- Carries a roller that stops a ceiling vehicle from tipping when its load is moved out sideways.
- Datum: the roller's centre, with z along its axis.
- Roller: a ball bearing with a polyurethane coat, 22 mm outside, 10 mm bore, 12 mm wide. Its inner sleeve is 12.5 mm across. It must not wander along the pin.
- Load: 115 N, straight down.
- The plate below has an opening for the roller from z = −8 to 8. Beyond it, on either side, a flat seat 12.6 mm wide, with a rounded end, runs out to z = 24. With its shims the seat lies level with the roller's axis, and has an M4 thread at z = ±13.
- The plate's top lies 5.5 mm above the axis, and the face that the roller meets 11.5 mm; outside the opening nothing should stand above the plate at the middle shim setting.
- Cleanroom; 600 a year.

The seats lie level with the axis, so the pin's ends must be flat there. I turn the pin from stainless 304 bar, which needs no coating, and mill both ends into tongues whose undersides lie on the axis.

The tongues are 3 mm thick. With an M4 button head of 2.2 mm they reach 5.2 mm, just below the plate's top. In the opening the shoulder stands 0.75 mm above it, still 4.75 mm lower than the roller. Each carries at most 115 × 13.5/26 = 60 N with a lever of 5.25 mm from screw to root, which gives up to about 60 × 5.25/14 = 22.5 MPa.

The roller runs on a 10 mm diameter. On one side it stands against a shoulder of 12.5 mm at z = −6.5, which touches its inner sleeve and not the turning coat. On the other a circlip holds it, in a groove 1.1 mm wide that starts at z = 6. The lugs of a standard circlip for a 10 mm shaft reach about 8 mm from the axis, and would rub on the coat, which is as wide as the sleeve. So a stainless spacer ring of 10 × 12.5 × 0.5 mm goes between sleeve and circlip. This sets the roller's middle 0.5 mm off the datum, toward the shoulder, where it still clears the end of the opening by 1.5 mm. The pin is 36 mm long, so the tongues reach 5 mm past their screws.

The tongues start at z = ±7.75, so the round middle is 15.5 mm long. At 16 mm it would be just as long as the opening that it drops into, and have no clearance; this leaves 0.25 mm at either end.

The model, in FreeCAD:

```python
"""Tilt pin. Along Z, and +X is up when it is fitted; the roller and a spacer ring stand between its shoulder and a circlip."""

import FreeCAD as App
import Part
from FreeCAD import Vector

CLEAR = {3: 3.4, 4: 4.5, 5: 5.5, 6: 6.6}
CLIP_D = 9.6
CLIP_W = 1.1
IDLER_SHAFT = 10
IDLER_PIN_T = 3
TILT_W = 12
TILT_PIN_HALF, TILT_PIN_ROUND, TILT_PIN_SCREW, TILT_SHOULDER = 18, 7.75, 13, 12.5  # the round middle clears its opening by 0.25 at either end
TILT_SPACER_T = 0.5  # the ring that keeps the circlip's lugs off the roller's coat
UP = Vector(0, 0, 1)
AHEAD = Vector(1, 0, 0)


def boss(diameter, start, end):
    return Part.makeCylinder(diameter / 2, end - start, Vector(0, 0, start), UP)


def flattened_ends(shape, half, round_half, screw):
    """Both ends of a pin along Z become tongues, whose undersides lie on its axis."""
    tools = []
    for side in (-1, 1):
        bottom = min(side * round_half, side * half)
        for x0, x1 in ((-IDLER_SHAFT, 0), (IDLER_PIN_T, IDLER_SHAFT)):
            tools.append(Part.makeBox(x1 - x0, 2 * IDLER_SHAFT, half - round_half,
                                      Vector(x0, -IDLER_SHAFT, bottom)))
        tools.append(Part.makeCylinder(CLEAR[4] / 2, IDLER_PIN_T, Vector(0, 0, side * screw), AHEAD))
    return shape.cut(tools)


pin = boss(IDLER_SHAFT, -TILT_PIN_HALF, TILT_PIN_HALF)
pin = pin.fuse(boss(TILT_SHOULDER, -TILT_PIN_HALF, -TILT_W / 2 - TILT_SPACER_T)).removeSplitter()
groove = boss(2 * IDLER_SHAFT, TILT_W / 2, TILT_W / 2 + CLIP_W)
groove = groove.cut(boss(CLIP_D, TILT_W / 2, TILT_W / 2 + CLIP_W))
pin = pin.cut(groove)
pin = flattened_ends(pin, TILT_PIN_HALF, TILT_PIN_ROUND, TILT_PIN_SCREW)

result = pin.removeSplitter()
Part.show(result)
```
